A bought slewing drive has to be mounted on the front face of an 80 mm square steel mast. Design the piece between them.

The drive's fixed ring has a 120 mm bore and a 216 mm outside diameter. It is held by M16 screws on a 175 mm circle at a 22.5° pitch, with the top place left empty, so 15 screws. They reach 18 mm past the ring's seat. The seat must be flat and central after your piece has been fixed to the mast, or the ball race will bind.

Allow 8.6 kNm about the drive's axis when the tool is pressed into a bank, plus about 1 kNm of overhang. Keep the seat within 25 mm of the mast's face, because every millimetre adds overhang. 40 a year, outdoors.

The torque is mild for so many screws: 8.6 kNm / (15 × 0.0875 m) = 6.6 kN of shear each, which clamping friction carries. What matters is thread depth and a true seat.

I cut a disc from 20 mm S355 plate by laser, then drill and tap it. At 230 mm diameter it supports the whole 216 mm ring. Welding pulls a plate out of flat, so 1 mm is faced off once the disc is on the mast, leaving 19 mm. The M16 screws engage 18 mm of that, a little over their own diameter, and don't touch the tube behind.

The same facing leaves a central pilot standing 1 mm high and 119.8 mm across. It centres the drive in its 120 mm bore with no separate ring.

The disc overhangs the 80 mm mast on both sides, so edge welds hold it only along the tube. A 44 mm hole in the middle takes a plug weld and ties its centre down too.

Four of the tapped holes, 33.5 mm to either side of the mast's middle and 81 mm above and below the drive's axis, open across the tube's edges, 40 mm out. I end the edge welds 10 mm short of them, or weld metal would run into the threads. That leaves 125 mm on each side between the holes: at a 5 mm throat, 8.6 kNm puts about 180 MPa on the welds' ends without counting the plug, and fillets on S355 bear about 240 MPa.

The part in CadQuery (millimetres):

```python
"""Slew flange, laid flat: its back is on the mast's face at z = 0, z runs toward the drive, and +y is up the mast."""

import math
import cadquery as cq

FACING = 1
FLANGE_D = 230
FLANGE_PLUG = 44
FLANGE_T = 20 - FACING
INNER_BORE = 120
PILOT_PLAY = 0.2
INNER_CIRCLE = 175
INNER_HOLES = [(INNER_CIRCLE / 2 * math.sin(k * math.pi / 8), INNER_CIRCLE / 2 * math.cos(k * math.pi / 8)) for k in range(1, 16)]

pilot = cq.Workplane("XY").circle((INNER_BORE - PILOT_PLAY) / 2).extrude(FLANGE_T + FACING)

flange = (
    cq.Workplane("XY")
    .circle(FLANGE_D / 2)
    .extrude(FLANGE_T)
    .union(pilot)
    .faces(">Z")
    .workplane(origin=(0, 0, 0))
    .hole(FLANGE_PLUG)  # plug weld to the mast
    .faces(">Z")
    .workplane(origin=(0, 0, 0))
    .pushPoints(INNER_HOLES)
    .hole(16)  # tapped M16; the edge welds end 10 mm short of the four that open across the mast's edges
)

result = flange
```
